- Drives a toy's crankshaft from its last gear, and lets the gear slip when a child holds the legs.
- Datum: distance along the shaft from the robot's middle plane.
- Shaft: 3 mm steel with a flat 1 mm from its axis, knurled. A 4.2 mm collar lies from 1.2 to 2.2; the flat runs on from there.
- Gear: acetal, loose on the shaft, pushed towards the disc by a spring of about 8 N. Its face is at 1.0 and bears six teeth, 0.6 high, from 3 to 4.6 mm radius, with flanks at 50° to the axis.
- Next on the shaft: a crank that starts at 5.5.
- Beside the disc: another gear, from 1.75 to 4.2, whose rim comes to 5.4 mm from the shaft's axis.
- Torque: must carry 0.03 N m and slip before 0.09 N m.
- Greased, indoors.
- 100,000 a year.

The disc has to match the gear's six teeth, so it has six of the same form, set in the gaps. With flanks at 50° to the axis, torque pushes the gear back against its spring until the teeth ride over each other. At 0.09 N m the force at 3.8 mm radius is 24 N, 4 N a tooth, so small moulded teeth are enough.

PA6 is tough under repeated slipping and runs well against acetal. Injection moulding forms the teeth and the keyed bore together; the mould parts at the disc's back.

The bore is 0.06 mm under the shaft's diameter and has the shaft's flat, so the disc is both pressed and keyed. A recess takes the collar, which sets the disc's place along the shaft. A 6.4 mm hub runs on to the crank at 5.5 and gives the press fit 3 mm of length beyond its 0.3 mm lead-in. The exact slip torque depends on the grease and has to be tested.

The model, in FreeCAD:

```python
"""Clutch disc. Pressed on the crankshaft up to its collar, with its hub against the left crank."""

import math
import FreeCAD as App
import Part
from FreeCAD import Vector

DRAFT = 1.0
PIN_DRAFT = 0.6
PLAY = 0.2
LEAD_IN = 0.3
OUTPUT_FACE = (-1.5, 1)
SHAFT_D = 3
SHAFT_FLAT = 1
SHAFT_GRIP = 0.06
SHAFT_COLLAR_D, SHAFT_COLLAR = 4.2, (1.2, 2.2)  # the clutch disc is pressed up to it
CLUTCH_RADII, CLUTCH_TEETH, CLUTCH_TOOTH, CLUTCH_RAMP, CLUTCH_BACK, CLUTCH_HUB_D = (3, 4.9), 6, 0.6, 50, 3.3, 6.4
JOURNAL_START = 5.5


def tan(angle):
    return math.tan(math.radians(angle))


def hub(diameter, root, end):
    """A drafted hub along z that has its diameter at the root."""
    r = diameter / 2
    return Part.makeCone(r, r - (end - root) * tan(PIN_DRAFT), end - root, Vector(0, 0, root))


def clutch_tooth(face, way):
    """A ramped tooth; gear and disc have the same ones, in each other's gaps."""
    lean = CLUTCH_TOOTH * tan(CLUTCH_RAMP) / 2
    loops = []
    for d in (0, CLUTCH_TOOTH):
        inner = CLUTCH_RADII[0] + d * tan(DRAFT)
        outer = CLUTCH_RADII[1] - 0.3 - d * tan(DRAFT)
        w0, w1 = (r * tan(90 / CLUTCH_TEETH) + lean - 0.02 - d * tan(CLUTCH_RAMP) for r in (inner, outer))
        z = face + way * d
        loops.append([Vector(inner, -w0, z), Vector(outer, -w1, z), Vector(outer, w1, z), Vector(inner, w0, z)])
    root, tip = loops
    sides = [[root[i - 1], root[i], tip[i], tip[i - 1]] for i in range(4)]
    faces = [Part.Face(Part.makePolygon(loop + loop[:1])) for loop in [root, tip] + sides]
    return Part.Solid(Part.Shell(faces))


def keyed_bore(start, end):
    """The press fit on a flatted end of the crankshaft, with its lead-in; the flat faces +y."""
    r, flat = (SHAFT_D - SHAFT_GRIP) / 2, SHAFT_FLAT - SHAFT_GRIP / 2
    lead_in = Part.makeCone(r + LEAD_IN, r, LEAD_IN, Vector(0, 0, start))
    bore = Part.makeCylinder(r, end - start - LEAD_IN, Vector(0, 0, start + LEAD_IN))
    key = [(flat + LEAD_IN, start - 2), (flat + LEAD_IN, start), (flat, start + LEAD_IN), (flat, end + 1), (3, end + 1), (3, start - 2)]
    points = [Vector(-SHAFT_D, y, z) for y, z in key]
    key = Part.Face(Part.makePolygon(points + points[:1])).extrude(Vector(2 * SHAFT_D, 0, 0))
    return lead_in.fuse(bore).cut(key)


face = OUTPUT_FACE[1] + CLUTCH_TOOTH
disc = Part.makeCylinder(CLUTCH_RADII[1], CLUTCH_BACK - face, Vector(0, 0, face))
tooth = clutch_tooth(face, -1)
teeth = [tooth.rotated(Vector(0, 0, 0), Vector(0, 0, 1), (i + 0.5) * 360 / CLUTCH_TEETH) for i in range(CLUTCH_TEETH)]
disc = disc.multiFuse([hub(CLUTCH_HUB_D, CLUTCH_BACK, JOURNAL_START)] + teeth).removeSplitter()
disc = disc.cut(Part.makeCylinder(SHAFT_COLLAR_D / 2 + PLAY, SHAFT_COLLAR[1] - face, Vector(0, 0, face)))
disc = disc.cut(keyed_bore(SHAFT_COLLAR[1], JOURNAL_START))

result = disc.removeSplitter()
Part.show(result)
```
